Above the large breaker's door, a slotted rail 40 mm high lets cooling air into the switchgear. We need a ceiling behind that rail which closes the front of the breaker's cell and leads this air to the slots in the shelf above.

Take depths from the front door face and heights from the rail's lower edge.

- The section's two front posts have inner faces 704 mm apart, from 30 to 102 mm deep. The rail ends 30 mm deep.
- The shelf's underside is at 37 mm. Its side lips come down to 22 mm, in line with the posts' inner faces. Its front slots lie 82 to 118 mm deep.
- The breaker slides out underneath, with its top at −23 mm.

There is no load but the part's own weight. It joins a steel frame that is welded and then painted. Build 240 a year.

The ceiling mirrors the shelf above it: a shallow pan with its side lips turned up. Each lip is 22 mm high and meets the shelf's lip edge to edge. That closes the sides and leaves a passage 34 mm high behind the rail, open to the rear.

Its underside is level with the rail's lower edge, so the breaker keeps its full 23 mm of clearance. The pan is 704 mm wide to fit between the posts and runs from 31 to 177 mm deep. That carries it 59 mm past the shelf's front slots, so air from the rail reaches them before it can mix with the breaker's warm air.

It is 3 mm DC01, laser-cut and folded. The lips lie on the posts for 71 mm at each side and are welded there, ample for some 2.5 kg. Powder coating follows with the frame. Two 6 mm holes are cut near the middle.

The model, in OpenSCAD:

```openscad
// Wide ceiling.

$fn = 96;

WIDE = 762;
FRAME_T = 4;
PANEL_T = 3;
POST_W = 25;
POST_Y = 30;
POST_IN = FRAME_T + POST_W;
RAIL_H = 40;
SHELF_LIP = 18;
SHELF_HOLES = [[2.5, 60], [27.5, 60]];
CEILING_Y = 177;
eps = 0.01;

width = WIDE;
half = width / 2 - POST_IN - PANEL_T / 2;  // to the middle of the lip's sheet
t = PANEL_T;
lip = RAIL_H - SHELF_LIP;
bend_radius = t;  // inside the bend

// Outline from bottom to top, with its two lower corners rounded.
module trough(half_width, bottom, top, radius) {
    hull() {
        for (side = [-1, 1])
            translate([side * (half_width - radius), bottom + radius])
                circle(radius);
        translate([-half_width, bottom + radius])
            square([2 * half_width, top - bottom - radius]);
    }
}

// Sheet of thickness t, with a lip bent up at each side.
module folded() {
    translate([0, CEILING_Y, 0])
        rotate([90, 0, 0])
            linear_extrude(CEILING_Y - (POST_Y + 1))
                difference() {
                    trough(half + t / 2, 0, lip, bend_radius + t);
                    trough(half - t / 2, t, lip + eps, bend_radius);
                }
}

module holes(d, spots) {
    for (spot = spots)
        translate([spot[0], spot[1], -eps])
            cylinder(d = d, h = t + 2 * eps);
}

difference() {
    folded();
    holes(6, SHELF_HOLES);
}
```
